- Hangs a gear motor under a machine's 7.94 mm steel table. A belt runs from it up through the table to a shaft in a pedestal on top.
- Datum: the table's underside, at the middle of the pedestal's screw row.
- The pedestal has four M8 threads, 22 mm deep, in a row at −36, −12, 12 and 36 mm.
- The motor's plate, 15 mm thick, stands upright, parallel to that row and 8 mm to its left. Two slots for M8 screws lie at −24 and 24 mm, 20 mm below the table, with 5 mm of travel up and down.
- A tensioning screw pushes up from below, 12 mm right of the plate's face, at the middle.
- Loads: belt pull of 1.6 kN upward, 36 mm left of the plate's face; the drive's weight, about 7 kg.
- 12 a year, indoors.

The belt pulls motor and pedestal toward each other, so I want them on the same screws and not on two separate places of the table. The hanger is a solid 6061 block, 92 × 40 × 30 mm. Four 9 mm holes run up through its height, and M8 × 65 screws pass through block and table into the pedestal, with 17 mm of thread.

The row sits 8 mm from the block's front face, because the motor plate has to lie there. The two M8 threads for the plate go through the full 30 mm at ±24 mm, midway between the upright holes, which leaves 3.5 mm of metal on each side.

The 40 mm height puts these threads 20 mm down, and gives a flat underside for the tensioning screw between the inner screw heads. It is milled from a sawn block and anodised; every hole is straight through.

CAD program (CadQuery, mm):

```python
"""Motor hanger. The origin is the middle of the face on the motor plate; x runs along the screw row, y up and z to the right. The brief's datum lies at (0, 20, 8)."""

import cadquery as cq

CLEAR = {3: 3.4, 4: 4.5, 5: 5.5, 6: 6.6, 8: 9, 10: 11}  # ISO 273 medium clearance holes
MIDDLE_X = 441
ARM_IN = 165
ARM_T = 12
HUB_T = 8
SHOULDER_L = 7
PEDESTAL_T = 40
PEDESTAL_LIP = 3
PEDESTAL_IN = ARM_IN + ARM_T + HUB_T + SHOULDER_L - PEDESTAL_LIP
PEDESTAL_SCREWS = (-36, -12, 12, 36)  # from the middle of the row
PEDESTAL_X = (MIDDLE_X - PEDESTAL_IN - PEDESTAL_T / 2, MIDDLE_X + PEDESTAL_IN + PEDESTAL_T / 2)
MOTOR_X = 209
MOTOR_PLATE_T = 15
HANGER_BLOCK = (92, 40, 30)
HANGER_BOLTS = (-24, 24)

w, h, t = HANGER_BLOCK
result = (
    cq.Workplane("XY")
    .box(w, h, t, centered=(True, True, False))
    .edges("|Z")
    .fillet(1)
    .faces(">Z")
    .workplane(origin=(0, 0, 0))
    .pushPoints([(u, 0) for u in HANGER_BOLTS])
    .hole(8)
    .faces("<Y")
    .workplane(origin=(0, 0, PEDESTAL_X[0] - MOTOR_X - MOTOR_PLATE_T))
    .pushPoints([(u, 0) for u in PEDESTAL_SCREWS])
    .hole(CLEAR[8])
)
```
